This piece joins the arm of a reception robot to its shoulder hub. Distances are from the shoulder axis and from the hub's upright outer face.
- Hub: 36 mm across, with three M4 threads on a 26 mm circle, one straight up. A lamp lead comes out on the axis through a bush of 10 mm outside diameter.
- The arm's flat plastic frame leans outward by 6.7 degrees. It has three crossbars 28 mm high. The upper two, joined by a web 48 mm wide, are 67 and 211 mm down along the arm, where its inner face lies 11 and 28 mm outside the hub's face. Tapping screws of 2.9 mm go into these two, 14 mm each side of the middle.
- Two lamp screws, 38 mm apart and 175 mm down the arm, end just short of that inner face.
- The arm's tip is 417 mm below the axis. A visitor may pull it sideways with 60 N.
- Needed: 200 a year.

An upright hub face and a frame at 6.7 degrees call for one shallow bend, so I make a single strip of 5052-H32, laser-cut and bent once, about 40 mm below the axis. Its upper end lies flat on the hub, the rest flat on the frame.

The sideways pull sets the thickness. At the lower hub screws it bends the strip with 60 × 0.41 = 24.6 N·m. The strip is 48 mm wide, or 39 between the holes, and at 8 mm thick the stress is 24,600 / (39 × 8² / 6) = 59 N/mm², about a third of yield. At 5 mm it would be 151, with hardly any reserve.

The strip runs down over the second crossbar, so four screws in two rows hold the frame against tilting. Two 3.4 mm holes keep it off the lamp screws' points. The top is rounded, and the bush's hole is reamed. Holes are drilled in a jig.

The model, in CadQuery:

```python
"""Arm spine. Lies on the frame's inner face and is bent upright where the hub is screwed to it; the origin is on the shoulder's axis, in the middle of the strip's thickness, 4 mm outside the hub's face."""

from math import cos, radians, sin, tan
import cadquery as cq

ARM_LEAN = 6.7
ARM_X = 272
ARM_Z = 746
SHOULDER_Z = 920
RIB = 8
LAMP_SCREWS = 19
HUB_PCD = 26
SPINE_T, SPINE_WIDE, SPINE_BEND, SPINE_END, LEAD_BUSH = 8, 48, 135, -48, (8, 10, 7.5, 15)  # bush: bore, outside, length, flange
CROSSBARS = (108, -36, -130)
SPINE_SCREWS = [(y, z) for y in (-14, 14) for z in CROSSBARS[:2]]
CLEAR = {3: 3.4, 4: 4.5, 5: 5.5, 6: 6.6, 8: 9}
SPINE_X = ARM_X - (RIB + SPINE_T) / 2 * cos(radians(ARM_LEAN)) - SPINE_BEND * sin(radians(ARM_LEAN))  # middle of the spine's upright end

LAMP_SPOTS = [(-LAMP_SCREWS, 0), (LAMP_SCREWS, 0)]

lean = radians(ARM_LEAN)
bend = ARM_Z + SPINE_BEND * cos(lean) - (RIB + SPINE_T) / 2 * sin(lean) - SHOULDER_Z
long = SPINE_BEND - SPINE_END
half = SPINE_T / 2
end_x, end_z = long * sin(lean), bend - long * cos(lean)
inner = (half, bend + half * tan(lean / 2))
outer = (-half, bend - half * tan(lean / 2))

# bent sheet; bends have an inside radius of one thickness
spine = (
    cq.Workplane("XZ")
    .polyline([
        (-half, SPINE_WIDE / 2),
        (half, SPINE_WIDE / 2),
        inner,
        (end_x + half * cos(lean), end_z + half * sin(lean)),
        (end_x - half * cos(lean), end_z - half * sin(lean)),
        outer,
    ])
    .close()
    .extrude(SPINE_WIDE / 2, both=True)
)
spine = spine.edges(cq.selectors.NearestToPointSelector((inner[0], 0, inner[1]))).fillet(SPINE_T)
spine = spine.edges(cq.selectors.NearestToPointSelector((outer[0], 0, outer[1]))).fillet(2 * SPINE_T)
spine = spine.edges("|X").edges(">Z").fillet(SPINE_WIDE / 2 - 4)

# hub screws and lead bush, through the upright end
upright = cq.Workplane("YZ", origin=(-half, 0, 0))
spine = spine.cut(upright.polarArray(HUB_PCD / 2, 90, 360, 3).circle(CLEAR[4] / 2).extrude(SPINE_T))
spine = spine.cut(upright.circle(LEAD_BUSH[1] / 2).extrude(SPINE_T))

# crossbar and lamp screws, square to the leaning length
reach = RIB / 2 + SPINE_T
flat = cq.Plane(
    origin=(ARM_X - reach * cos(lean) - SPINE_X, 0, ARM_Z - reach * sin(lean) - SHOULDER_Z),
    xDir=(0, 1, 0),
    normal=(cos(lean), 0, sin(lean)),
)
spine = spine.cut(
    cq.Workplane(flat)
    .workplane(offset=-1)
    .pushPoints(SPINE_SCREWS + LAMP_SPOTS)
    .circle(CLEAR[3] / 2)
    .extrude(SPINE_T + 2)
)

result = spine
```
